At the end of each fixed arm of a spraying drone, one body joins a 40 mm carbon tube to two folding arms. From the point where the tube's axis crosses the line of the pivots, the tube ends 14 mm back, with upright M5 bolts in 7 mm distance tubes 21 and 61 mm back. The pivots are upright, 31.5 mm to each side, on 8 mm bushes 44 mm long. Each arm's hinge barrel is 31 mm across and 32.7 mm high.

An open arm points 39 degrees outward, its tube's axis 9 mm inboard of the pivot, and folds back 105 degrees. A lock sleeve closes over a split plug on that axis, half of it on this body: thread 44.4 mm over the crests, 5 mm pitch, three turns from 37 mm, with cones at 25 to 30 and 62 to 70 mm. Each rotor lifts up to 118 N, 460 mm from its pivot. Motor leads pass inside. Outdoor use with chemicals; 6,000 a year.

So many shapes in one piece, 6,000 times a year, point to moulding. PA6-GF30 gives the stiffness, and the socket and pivots are bored afterwards.

The tube's socket is 62 mm long with a wall of about 4.3 mm. If one rotor stops, the other twists the joint with 118 N x 0.314 m = 37 N m. Spread over the bond, that is 37,000 / (2 pi x 20 x 20 x 62) = 0.24 MPa. The distance tubes keep the bolts from crushing the carbon.

Two cheeks, 33.2 mm apart, hold both barrels with 0.25 mm at each face. Each cheek is a 3 mm skin with a raised rim and ribs, which is stiffer than a flat plate of the same mass. The two half plugs stay fixed and pointing outward. Their hollow insides stop the open arms, and ribbed walls beside the socket stop them at 105 degrees. A bridge joins the half plugs, and the tunnel behind it carries the leads to both hinges.

The model, in CadQuery:

```python
"""Y body."""

import math
import cadquery as cq

DRAFT = 1.0  # degrees, on moulded walls
LEAST_DRAFT = 0.6  # in bores and on faces that bear
LEAD_IN = 0.5
PIVOT_Y = 31.5
FORK, FOLD = 39, 105  # an open arm's angle to the inner arm, and its swing
ARM_OFFSET = 9
INNER_D = 40
SOCKET_R, SOCKET_MOUTH, SOCKET_END = 24.4, -76, -14
SOCKET_LIP, SOCKET_EYE_D = 2.5, 33  # the shoulder that the tube stops on
RIM_R, RIM_W = 26.4, 4
TUBE_BOLTS, BOLT_SEAT_Z, BOLT_SEAT_D = (-61, -21), 25, 10.5
BOLT_HOLE_D = 7.1
LOBE_R, CHEEK_NOSE, CHEEK_TAIL_Y = 15, 26, 17
CHEEK_IN, CHEEK_FLOOR, CHEEK_TOP, CHEEK_RIM = 16.6, 19.6, 23.2, 2.5
RIB_W, RIB_TOP = 2, 22.2
RIBS = (((-48, 12), (-12, 35)), ((-15, 9), (-10, 26)), ((8, 0), (1, 24)))
DISC_X, DISC_R, DIMPLE_R = 8, 8.5, 4
SIDE_WALL_INSET, BUTTRESS_ANGLE, BUTTRESS_GAP = 3, FORK + FOLD, 17  # the buttress is the folded stop
BRIDGE_X, BRIDGE_R, BRIDGE_CENTRE, BRIDGE_ARC, BRIDGE_WALL = 15.5, 16, 82, 31, 2.5
TUNNEL_KNEE_X = 19.8  # cable way between the hinges
POCKET_XS, POCKET_ZS, POCKET_FLOOR = ((-17.8, -9), (-23, -19.4), (-28.2, -24.6)), ((-18, -6.6), (-4.2, 4.2), (6.6, 18)), 12
FLANK_POCKET_X = (-66, -29.9)  # the flank is cored out down to the socket
BARREL_R = 15.5
BARREL_PLAY = 0.5
NECK_START = 4
NECK_END = 23
ROOT_START = 21
SHELL_END = 70
ROOT_R, SHELL_R, SHELL_PLAY, SPLIT_GAP = 17.5, 20.2, 0.05, 0.3
CONE_L, CONE_ANGLE, TIP_BEVEL = 8, 10, (7.5, 5)  # the bevel is on the corners of the Y body's half shell
BASE_R = 22.9
BASE_CONE = (25, 30)
BASE_ANGLE = 4
THREAD_D, THREAD_PITCH, THREAD_START, THREAD_TURNS, THREAD_CREST, THREAD_ANGLE = 44.4, 5, 37, 3, 1.2, 60
GLUE_GAP = 0.15
BUSH_D = 8
WASHER_SEAT_Z = 22
WASHER = (10, 5.3, 1)
FAR = 400  # beyond any piece
ALONG_X = cq.Location(cq.Plane(origin=(0, 0, 0), xDir=(0, 0, 1), normal=(1, 0, 0)))
HINGE = cq.Location((0, PIVOT_Y, 0), (0, 0, 1), FORK)  # an outer arm's frame on the Y body
TUBE_AXIS = cq.Location((0, -ARM_OFFSET, 0)) * ALONG_X  # z along an outer tube, in its arm's frame
FLIPS = (cq.Location((0, 0, 0), (1, 0, 0), 0), cq.Location((0, 0, 0), (1, 0, 0), 180))  # the two arms of one Y
PIVOTS = [(0, PIVOT_Y), (0, -PIVOT_Y)]


def tan(degrees):
    return math.tan(math.radians(degrees))


def polar(radius, degrees):
    return cq.Vector(radius * math.cos(math.radians(degrees)), radius * math.sin(math.radians(degrees)))


def placed(place, body):
    return cq.Workplane(obj=body.val().moved(place))


def outline(*corners):
    """A polygon through (x, y), or (x, y, radius) where the corner is rounded."""
    points = [corner[:2] for corner in corners]
    sketch = cq.Sketch().polygon([*points, points[0]])
    for x, y, *radius in corners:
        if radius:
            sketch = sketch.reset().vertices(cq.selectors.NearestToPointSelector((x, y, 0))).fillet(radius[0])
    return sketch.reset()


def turned(*corners):
    """A solid of revolution about Z through (radius, z)."""
    return cq.Workplane("XZ").placeSketch(outline(*corners)).revolve(360, (0, 0), (0, 1))


def rod(d, start, end):
    """A cylinder along Z."""
    return cq.Workplane(origin=(0, 0, start)).circle(d / 2).extrude(end - start)


def half_turn(root, outer, crest, pitch):
    """Half a turn of a right-hand thread about Z, from +X at z = 0; root and outer are radii."""
    inner = root - 0.3
    foot = crest / 2 + (outer - inner) * tan(THREAD_ANGLE / 2)
    return (
        cq.Workplane("XZ")
        .polyline([(inner, -foot), (outer, -crest / 2), (outer, crest / 2), (inner, foot)])
        .close()
        .sweep(cq.Wire.makeHelix(pitch, pitch / 2, inner), isFrenet=True)
    )


def box_corners(x0, x1, y0, y1):
    return (x0, y0), (x1, y0), (x1, y1), (x0, y1)


def rounded_box(x0, x1, y0, y1, radius):
    return outline(*[(*corner, radius) for corner in box_corners(x0, x1, y0, y1)])


def halved(plug):
    """The Y body's half of a plug."""
    side = cq.Workplane().box(FAR, FAR, FAR, centered=(True, False, True)).translate((0, SPLIT_GAP / 2, 0))
    return plug.intersect(side)


def threaded_half(start):
    """The Y body's half of the threaded, cone-tipped plug that the sleeve closes over."""
    tip = SHELL_R - CONE_L * tan(CONE_ANGLE)
    plug = turned((0, start), (SHELL_R, start), (SHELL_R, SHELL_END - CONE_L), (tip, SHELL_END), (0, SHELL_END))
    plug = plug.rotate((0, 0, 0), (0, 0, 1), -90)
    ridge = half_turn(SHELL_R, THREAD_D / 2, THREAD_CREST, THREAD_PITCH)
    for turn in range(THREAD_TURNS):
        plug = plug.union(ridge.translate((0, 0, THREAD_START + turn * THREAD_PITCH)))
    return placed(TUBE_AXIS, halved(plug))


def base_half(start):
    """Half of that plug's thicker base. With a cone at each end, the sleeve takes the bending as a couple, and the pivot takes none."""
    near, far = BASE_CONE
    plug = turned(
        (0, start),
        (BASE_R, start),
        (BASE_R, near),
        (BASE_R - (far - near) * tan(BASE_ANGLE), far),
        (SHELL_R - LEAD_IN, far + LEAD_IN),
        (0, far + LEAD_IN),
    )
    return placed(TUBE_AXIS, halved(plug.rotate((0, 0, 0), (0, 0, 1), -90)))


def cheek_plan(z=0):
    """A cheek from above: two lobes round the pivots, an arc between them and two tangents to the socket."""
    tail, pivot = cq.Vector(SOCKET_MOUTH + RIM_W / 2, CHEEK_TAIL_Y), cq.Vector(0, PIVOT_Y)
    bow = (CHEEK_NOSE**2 + PIVOT_Y**2 - LOBE_R**2) / (2 * (CHEEK_NOSE - LOBE_R))
    front = pivot + (pivot - cq.Vector(CHEEK_NOSE - bow, 0)).normalized() * LOBE_R
    side = pivot + polar(LOBE_R, cheek_side_angle() + 90)
    return (
        cq.Workplane(origin=(0, 0, z))
        .moveTo(tail.x, -tail.y)
        .lineTo(side.x, -side.y)
        .threePointArc((0, -PIVOT_Y - LOBE_R), (front.x, -front.y))
        .threePointArc((CHEEK_NOSE, 0), (front.x, front.y))
        .threePointArc((0, PIVOT_Y + LOBE_R), (side.x, side.y))
        .lineTo(tail.x, tail.y)
        .close()
    )


def cheek_side_angle():
    run, rise = -SOCKET_MOUTH - RIM_W / 2, PIVOT_Y - CHEEK_TAIL_Y
    return math.degrees(math.atan2(rise, run) + math.asin(LOBE_R / math.hypot(run, rise)))


def between_cheeks(plan):
    """The plan as a room between the cheeks, which open a little toward +y for the mould's slide."""
    height = [(y, CHEEK_IN + (y - PIVOT_Y) * tan(LEAST_DRAFT)) for y in (0, FAR)]
    slide = cq.Workplane("YZ").polyline([*height, *[(y, -z) for y, z in height[::-1]]]).close().extrude(FAR, both=True)
    return cq.Workplane().placeSketch(plan).extrude(CHEEK_TOP, both=True).intersect(slide)


def swing_plan(reach):
    """Where a root swings: from its seat in the half shell to the ribbed buttress."""
    pivot = cq.Vector(0, PIVOT_Y)
    seat, heel = pivot + polar(ARM_OFFSET + SPLIT_GAP / 2, FORK - 90), pivot + polar(BUTTRESS_GAP, BUTTRESS_ANGLE + 90)
    corners = seat, seat + polar(reach, FORK), pivot + polar(reach, 90), heel + polar(reach, BUTTRESS_ANGLE), heel
    return outline(*[(corner.x, corner.y) for corner in corners])


def flank_room():
    """The recess under the cheeks' side edges."""
    angle = cheek_side_angle()
    start = cq.Vector(0, PIVOT_Y) + polar(LOBE_R - SIDE_WALL_INSET, angle + 90)
    tail = start + polar((SOCKET_MOUTH - start.x) / math.cos(math.radians(angle)), angle)
    return between_cheeks(outline((start.x, start.y), (start.x, FAR / 4), (tail.x, FAR / 4), (tail.x, tail.y)))


def side_pockets():
    """Coring in buttress and flank; the socket is their floor."""
    return (
        cq.Workplane("ZX", origin=(0, POCKET_FLOOR, 0))
        .placeSketch(*[rounded_box(*zs, *xs, 0.6) for xs in (*POCKET_XS, FLANK_POCKET_X) for zs in POCKET_ZS])
        .extrude(PIVOT_Y, taper=-LEAST_DRAFT)
        .intersect(between_cheeks(outline(*box_corners(-FAR, FAR, 1, FAR))))
    )


def root_rooms():
    """What a side slide leaves hollow on +y: room for barrel and neck, the half shell and the cable tunnel."""
    seat, nose, back = 2 * (ROOT_R + SHELL_PLAY), BRIDGE_X + BRIDGE_R - BRIDGE_WALL, SOCKET_END + SOCKET_LIP + LEAD_IN
    barrel = (
        cq.Sketch()
        .push([(0, PIVOT_Y)])
        .circle(BARREL_R + BARREL_PLAY)
        .reset()
        .push([(0, PIVOT_Y + LOBE_R / 2)])
        .rect(2 * (BARREL_R + BARREL_PLAY), LOBE_R)
        .reset()
        .clean()
    )
    neck = placed(HINGE * TUBE_AXIS, rod(seat, NECK_START - BARREL_PLAY, NECK_END)).intersect(
        between_cheeks(outline(*box_corners(-FAR, FAR, 1, FAR)))
    )
    shell = placed(HINGE * TUBE_AXIS, rod(seat, ROOT_START, SHELL_END + 1))
    top = CHEEK_IN + 1
    section = outline((-top, back), (-top, TUNNEL_KNEE_X), (-4, nose, 8), (4, nose, 8), (top, TUNNEL_KNEE_X), (top, back))
    tunnel = (
        cq.Workplane("ZX")
        .placeSketch(section)
        .extrude(PIVOT_Y + LOBE_R, taper=-LEAST_DRAFT)
        .intersect(between_cheeks(outline(*box_corners(-FAR, FAR, 0, FAR))))
    )
    return between_cheeks(barrel), neck, shell, tunnel


def tip_bevel():
    """What is taken off the corners of a half shell's tip, from above."""
    (long, deep), face = TIP_BEVEL, -ARM_OFFSET - SPLIT_GAP / 2
    return outline((SHELL_END - 2 * long, face + deep), (SHELL_END + long, face - 2 * deep), (SHELL_END + long, face + deep))


def socket_bore():
    """The inner tube's socket."""
    r, eye, end = (INNER_D + GLUE_GAP) / 2, SOCKET_EYE_D / 2, SOCKET_END + SOCKET_LIP + 1
    bore = turned(
        (0, SOCKET_MOUTH),
        (r + LEAD_IN, SOCKET_MOUTH),
        (r, SOCKET_MOUTH + LEAD_IN),
        (r, SOCKET_END),
        (eye + LEAD_IN, SOCKET_END),
        (eye, end),
        (0, end),
    )
    return placed(ALONG_X, bore)


def cheek_ribs():
    """The ribs and discs that stand on the cheek's floor."""
    ribs = cq.Workplane(origin=(0, 0, CHEEK_FLOOR)).moveTo(DISC_X, 0).circle(DISC_R).extrude(CHEEK_TOP)
    ribs = ribs.union(cq.Workplane(origin=(0, 0, CHEEK_FLOOR)).pushPoints(PIVOTS).circle(LOBE_R - 1.5).extrude(CHEEK_TOP))
    for (x0, y0), (x1, y1) in RIBS:
        length, angle = math.hypot(x1 - x0, y1 - y0), math.degrees(math.atan2(y1 - y0, x1 - x0))
        for y in (1, -1):
            ribs = ribs.union(
                cq.Workplane(origin=((x0 + x1) / 2, y * (y0 + y1) / 2, CHEEK_FLOOR))
                .slot2D(length + RIB_W, RIB_W, y * angle)
                .extrude(CHEEK_TOP)
            )
    return ribs


def y_moulding():
    """The Y body before its socket and holes are cut."""
    cheeks = (
        cheek_plan()
        .extrude(CHEEK_TOP, taper=DRAFT)
        .faces(">Z")
        .edges("not <X")
        .fillet(0.8)
        .cut(cheek_plan(RIB_TOP).offset2D(-CHEEK_RIM, "intersection").extrude(CHEEK_TOP))
        .cut(cheek_plan(CHEEK_FLOOR).offset2D(-CHEEK_RIM, "intersection").extrude(CHEEK_TOP).cut(cheek_ribs()))
        .cut(cq.Workplane(origin=(DISC_X, 0, RIB_TOP - 1)).circle(DIMPLE_R).extrude(1))
        .cut(
            cq.Workplane(origin=(0, 0, WASHER_SEAT_Z))
            .pushPoints(PIVOTS)
            .circle(WASHER[0] / 2 + LEAD_IN)
            .extrude(CHEEK_TOP - WASHER_SEAT_Z)
        )
        .mirror("XY", union=True)
    )
    # the saddle between the half shells
    bridge = (
        cq.Workplane("XZ")
        .moveTo(BRIDGE_X, 0)
        .circle(BRIDGE_R)
        .revolve(2 * BRIDGE_ARC, (BRIDGE_CENTRE, 0), (BRIDGE_CENTRE, 1))
        .rotate((BRIDGE_CENTRE, 0, 0), (BRIDGE_CENTRE, 0, 1), -BRIDGE_ARC)
    )
    base = base_half(NECK_START)
    inside = cheek_plan().offset2D(-CHEEK_RIM / 2, "intersection").extrude(CHEEK_TOP, both=True)
    bases = [placed(flip * HINGE, base).cut(inside) for flip in FLIPS]
    end, rim = SOCKET_END + SOCKET_LIP, SOCKET_MOUTH + RIM_W

    body = cheeks.union(bridge)
    for room in (flank_room(), between_cheeks(swing_plan(3 * LOBE_R)), side_pockets()):
        for flip in FLIPS:
            body = body.cut(placed(flip, room))
    socket = turned(
        (0, SOCKET_MOUTH),
        (RIM_R, SOCKET_MOUTH, 0.8),
        (RIM_R, rim - LEAD_IN, 0.8),
        (SOCKET_R, rim),
        (SOCKET_R, end, 3.2),
        (0, end),
    )
    body = body.union(placed(ALONG_X, socket))
    body = body.union(
        cq.Workplane()
        .pushPoints([(x, 0) for x in TUBE_BOLTS])
        .circle(BOLT_SEAT_D / 2 + BOLT_SEAT_Z * tan(DRAFT))
        .extrude(BOLT_SEAT_Z, both=True, taper=DRAFT)
    )
    shell = threaded_half(NECK_START - 2)
    for flip in FLIPS:
        body = body.union(placed(flip * HINGE, shell))
    for base in bases:
        body = body.union(base)
    for room in root_rooms():
        for flip in FLIPS:
            body = body.cut(placed(flip, room))
    bevel = cq.Workplane().placeSketch(tip_bevel()).extrude(CHEEK_TOP, both=True)
    for flip in FLIPS:
        body = body.cut(placed(flip * HINGE, bevel))
    return body


def make_y_body():
    return (
        y_moulding()
        .cut(socket_bore())
        .cut(cq.Workplane().pushPoints([(x, 0) for x in TUBE_BOLTS]).circle(BOLT_HOLE_D / 2).extrude(FAR, both=True))
        .cut(cq.Workplane().pushPoints(PIVOTS).circle(BUSH_D / 2).extrude(FAR, both=True))
    )


result = make_y_body()
```
